A studio robot has four sheet-steel housings over its wheels. Each needs a small round cover on its flat top; under two of them sits a slip ring. Datum: the housing's top face and the wheel's vertical axis.

- Clear the slip ring: 34 mm across and 21 mm high, with a flange 56 mm across and a lead outlet that reaches 38 mm from the axis.
- Hide the lead's hole in the housing, whose edge lies 40 mm from the axis.
- Two M4 screws, 32 mm either side of the axis, come down through a handle and this cover into nuts in the housing. A steel sleeve, 7 mm across and 22 mm long, stands round each.
- The handle has flat feet that reach 42 mm from the axis. A pull of up to 100 N on it passes through the screws.
- Indoor use, with knocks from cables and shoes.
- 240 a year.

The lead's hole sets the inside: its edge is 40 mm out, so I bore the cover to 84 mm, which leaves 2 mm. Depth is 22 mm. That clears the slip ring by 1 mm and equals the sleeves, so tightening the screws squeezes steel sleeves and does not dish the top.

At 240 a year a drawing tool for a cup this small isn't worth buying. I turn it from 6061-T6 bar, in which a 4 mm wall and top cost little extra and shrug off a kick. That makes it 92 mm across and 26 mm high. Two 4.5 mm holes, 64 mm apart, pass the screws.

The upper edge has a 2 mm chamfer, so cables slide off it. The flat inside that chamfer is still 88 mm across, enough for handle feet that reach 42 mm from the axis. The lower edges are only broken, by 0.5 mm, so that the rim sits close on the housing.

CAD program (FreeCAD, mm):

```python
"""Top cap."""

import FreeCAD as App
import Part
from FreeCAD import Vector

UNC = 9.525  # 3/8-16 UNC, the camera and head standard
CLEAR = {3: 3.4, 4: 4.5, 5: 5.5, 6: 6.6, 8: 9, 10: 11, UNC: 10.5}


def above(points, z):
    return [Vector(x, y, z) for x, y in points]


def both(size):
    return -size, size


def grid(xs, ys):
    return [(x, y) for x in xs for y in ys]


TOP_CAP_D = 92
TOP_CAP_H = 26
TOP_CAP_WALL = 4
TOP_CAP_HOLES = grid([0], both(32))


def half_section(points):
    """The section of a round piece from (diameter, z) or (diameter, z, chamfer) corners."""
    corners = [Vector(p[0] / 2, 0, p[1]) for p in points]
    path = []
    for k, corner in enumerate(corners):
        if len(points[k]) == 3:
            for other in (corners[k - 1], corners[(k + 1) % len(corners)]):
                path.append(corner + (other - corner).normalize() * points[k][2])
        else:
            path.append(corner)
    return Part.Face(Part.makePolygon(path + [path[0]]))


def holes(places, diameter, depth):
    return [Part.makeCylinder(diameter / 2, depth, place, Vector(0, 0, -1)) for place in places]


d, h, wall = TOP_CAP_D, TOP_CAP_H, TOP_CAP_WALL
section = half_section([(0, h - wall), (d - 2 * wall, h - wall), (d - 2 * wall, 0, 0.5), (d, 0, 0.5), (d, h, 2), (0, h)])
part = section.revolve(Vector(0, 0, 0), Vector(0, 0, 1), 360)
part = part.cut(holes(above(TOP_CAP_HOLES, h), CLEAR[4], wall))

result = part
Part.show(result)
```
